A small geared drive feeds filament in a 3D printer's head. This part closes the front of its gear housing, locates the motor and supports one end of the drive shaft.

Datum: motor axis and face; y points from the motor into the housing, z up.

- Motor: pilot 22 mm across, 2 mm high; M3 threads 4.5 deep on a 31 mm square.
- Drive shaft 17 mm below the motor axis. Its bearing, 7 mm outside, lies from y = 2 to 5, carries about 31 N, and must slide out for cleaning.
- The housing's flat face is at y = 5. Two 3 mm dowels stand out of it to y = 1, at x, z = (−14, −6) and (15, −6). The first is also the pivot of the lever that presses the filament on the drive shaft: it stands free from y = 18.7, and this part holds its front end.
- Long M3 screws come through the housing at (±15.5, 15.5), into the motor, and at (±13, −28.5), into M3 nuts that bear on this part's face at y = 0.
- Room: x ±21.5, z from −33 to 21.2.
- 20 a year.

The gears run well only if motor and shaft keep their 17 mm spacing, so one plate locates both. It is milled from 6061 aluminium, 5 mm thick to fill the gap, and anodised. All bores are cut in one set-up.

The pilot bore is 22.05 mm. The bearing seat is 7.01 mm and 3 mm deep, a sliding fit with a small lead-in; a 5.5 mm hole beyond it leaves a shoulder. Between the two bores remains 17 − 11.03 − 3.5 = 2.5 mm of metal. The bearing's 31 N over 7 × 3 mm is only 1.5 MPa.

The pivot dowel enters a round hole, which holds it against the lever's push, and the other a slot, so the plate is located without fighting the dowel spacing. The lower two motor screws are countersunk from the housing side, because that face must lie flat. They hold motor and plate together as a unit; the long screws then pass through clearance holes. The lower corners are cut away.

The part in FreeCAD (millimetres):

```python
"""Extruder front."""

import math

import FreeCAD as App
import Part
from FreeCAD import Vector

CLEAR = {2: 2.4, 2.5: 2.9, 3: 3.4, 4: 4.5, 5: 5.5}  # clearance holes; tapped holes are drawn at their major diameter
PRESS = 0.02
LEAD_IN = 0.3
MOTOR_HOLES = 31
MOTOR_PILOT = 22
MOTOR_CORNER = 5.5
FRONT_T = 5
BODY_W = 42.4
BODY_BOTTOM = -33
MODULE = 0.5
PINION_TEETH = 17
GEAR_TEETH = 51
DRIVE_Z = -MODULE * (PINION_TEETH + GEAR_TEETH) / 2
BEARING_SEAT = 7.01
BEARING_W = 3
DRIVE_BORE = 5.5
PILOT_BORE = MOTOR_PILOT + 0.05
MOTOR_SINK = 6.8
LEVER_PIVOT = (-14, -6)
BODY_SCREWS = [(-MOTOR_HOLES / 2, MOTOR_HOLES / 2), (MOTOR_HOLES / 2, MOTOR_HOLES / 2), (-13, -28.5), (13, -28.5)]
DOWELS = [LEVER_PIVOT, (15, LEVER_PIVOT[1])]
Y = Vector(0, 1, 0)


def about(size, middle=0):
    return middle - size / 2, middle + size / 2


def corners(wide):
    """The four points of a hole pattern."""
    return [(a, b) for a in about(wide) for b in about(wide)]


def outline(points):
    """A face in the XZ plane through points (x, z), or (x, z, corner radius)."""
    places = [Vector(p[0], 0, p[1]) for p in points]
    bends = []
    for i, corner in enumerate(places):
        if len(points[i]) < 3:
            bends.append([corner])
            continue
        radius = points[i][2]
        before = (places[i - 1] - corner).normalize()
        after = (places[(i + 1) % len(places)] - corner).normalize()
        half = before.getAngle(after) / 2
        reach = radius / math.tan(half)
        inward = (before + after).normalize()
        middle = corner + inward * (radius / math.sin(half) - radius)
        bends.append([corner + before * reach, middle, corner + after * reach])
    edges = []
    for i, bend in enumerate(bends):
        edges.append(Part.LineSegment(bends[i - 1][-1], bend[0]).toShape())
        if len(bend) == 3:
            edges.append(Part.Arc(*bend).toShape())
    return Part.Face(Part.Wire(edges))


def oblong(a, b, radius):
    """The points of a rectangle that spans a and b."""
    return [(u, v, radius) for u, v in ((a[0], b[0]), (a[1], b[0]), (a[1], b[1]), (a[0], b[1]))]


def holes(d, span, points=((0, 0),)):
    """Cylinders along y at points (x, z)."""
    return [Part.makeCylinder(d / 2, span[1] - span[0], Vector(x, span[0], z), Y) for x, z in points]


def countersink(head_d, x, z, angle=90):
    """A cone for a screw head that lies flush at the front face, or a lead-in."""
    depth = head_d / 2 / math.tan(math.radians(angle / 2))
    return Part.makeCone(0, head_d / 2, depth, Vector(x, FRONT_T - depth, z), Y)


def extruder_outline():
    side, cut = BODY_W / 2, MOTOR_CORNER
    right = [(17.5, BODY_BOTTOM, 2), (17.5, -24.5, 4), (side, -20, 2), (side, side - cut), (side - cut, side)]
    return outline([*right, *[(-p[0], *p[1:]) for p in right[::-1]]])


def dowel_slot():
    """Clocks the front plate on the second dowel."""
    return outline(oblong(about(4, DOWELS[1][0]), about(3 + PRESS, DOWELS[1][1]), 1.5))


def make_extruder_front():
    """Centres the motor and carries the drive shaft's front bearing"""
    span, axis = (0, FRONT_T), [(0, DRIVE_Z)]
    front = extruder_outline().extrude(Y * FRONT_T)
    cuts = [
        *holes(PILOT_BORE, span),
        *holes(DRIVE_BORE, span, axis),
        *holes(BEARING_SEAT, (FRONT_T - BEARING_W, FRONT_T), axis),
        countersink(BEARING_SEAT + 2 * LEAD_IN, 0, DRIVE_Z),
        *holes(CLEAR[3], span, [*BODY_SCREWS, *corners(MOTOR_HOLES)[::2]]),
        *holes(3 + PRESS, span, DOWELS[:1]),
        countersink(3 + 2 * LEAD_IN, *LEVER_PIVOT),
        dowel_slot().extrude(Y * FRONT_T),
        *[countersink(MOTOR_SINK, x, z) for x, z in corners(MOTOR_HOLES)[::2]],
    ]
    for tool in cuts:
        front = front.cut(tool)
    return front


result = make_extruder_front()
Part.show(result)
```
